A machine's console stands on a steel foot, and a pair of these braces its post from the front; 60 are needed a year. Measure from the foot's front edge at floor level. The foot's top is 22 mm high there and rises backward at 17 degrees. The post's flat front face stands upright 245 mm behind that edge and is 250 wide, with corners of 6 mm radius. Someone may push on the screen, 1330 mm above the floor, with 300 N to the front or back. Operators stand close, so their feet need room at the front.

The push makes a moment of 300 x 1.23 = 370 N m where the post meets the foot. A triangle in that corner carries it directly, in its own plane.

I cut it from 3 mm S235. It runs 120 mm forward of the post along the sloping foot and 193 up the post, to a height of 290. The front 120 mm of the foot stays free for the operator's toes.

If the pair took the whole moment along its 125 mm seam on the foot, the stress would be 370,000 / (2 x 3 x 125² / 6) = 24 MPa, which a weld on thin sheet bears easily. The lower edge is cut to the 17 degrees, so the plate sits on both neighbours without a gap to fill. It is flat, with no bends or holes.

CAD program (build123d, mm):

```python
"""Wedge cheek."""

import math
from build123d import *

REAR = (1, 0, 0)
TO_FAR = (0, 1, 0)
UP = (0, 0, 1)
STAND_TOE = 22
STAND_SLOPE = 17
STAND_T = 3
POST_Y = (245, 305)
WEDGE_Y = 125
WEDGE_TOP = 290
NORMAL = {"X": REAR, "Y": TO_FAR, "Z": UP}


def about(centre, size):
    return (centre - size / 2, centre + size / 2)


def rounding(before, corner, after, radius):
    """Start, middle and end of the arc that rounds a corner."""
    a, b = (before - corner).normalized(), (after - corner).normalized()
    half = math.radians(a.get_angle(b)) / 2
    leg = radius / math.tan(half)
    return corner + a * leg, corner + (a + b).normalized() * (radius / math.sin(half) - radius), corner + b * leg


def outline(points):
    """A flat face inside the corners (u, v) or (u, v, radius)."""
    spots = [Vector(p[0], p[1]) for p in points]
    turns = [rounding(spots[k - 1], spot, spots[(k + 1) % len(spots)], p[2]) if p[2:] and p[2] else (spot,) for k, (spot, p) in enumerate(zip(spots, points))]
    edges = []
    for turn, following in zip(turns, turns[1:] + turns[:1]):
        if len(turn) == 3:
            edges.append(Edge.make_three_point_arc(*turn))
        if (following[0] - turn[-1]).length > 1e-6:
            edges.append(Edge.make_line(turn[-1], following[0]))
    return Face(Wire(edges))


def across(axis, at):
    """The sketch plane square to an axis: (y, z) across X, (x, z) across Y, (x, y) across Z."""
    return {"X": Plane.YZ.offset(at), "Y": Plane.XZ.offset(-at), "Z": Plane.XY.offset(at)}[axis]


def prism(axis, span, points, mode=Mode.ADD):
    with BuildSketch(across(axis, min(span))) as section:
        add(outline(points))
    extrude(section.sketch, abs(span[1] - span[0]), dir=NORMAL[axis], mode=mode)


def stand_top(y):
    return STAND_TOE + y * math.tan(math.radians(STAND_SLOPE))


def on_own_origin(piece, centred=False):
    """A piece that was drawn where it stands, with its origin moved to the corner or the middle of its box."""
    box = piece.part.bounding_box()
    origin = Vector(*(round(v, 1) for v in (box.center() if centred else box.min)))
    with BuildPart() as own:
        add(Pos(-origin) * piece.part)
    return Pos(origin) * own.part


def wedge_edge():
    return [(WEDGE_Y, stand_top(WEDGE_Y)), (POST_Y[0], WEDGE_TOP)]


with BuildPart() as cheek:
    prism("X", about(0, STAND_T), [*wedge_edge(), (POST_Y[0], stand_top(POST_Y[0]))])

result = on_own_origin(cheek)
```
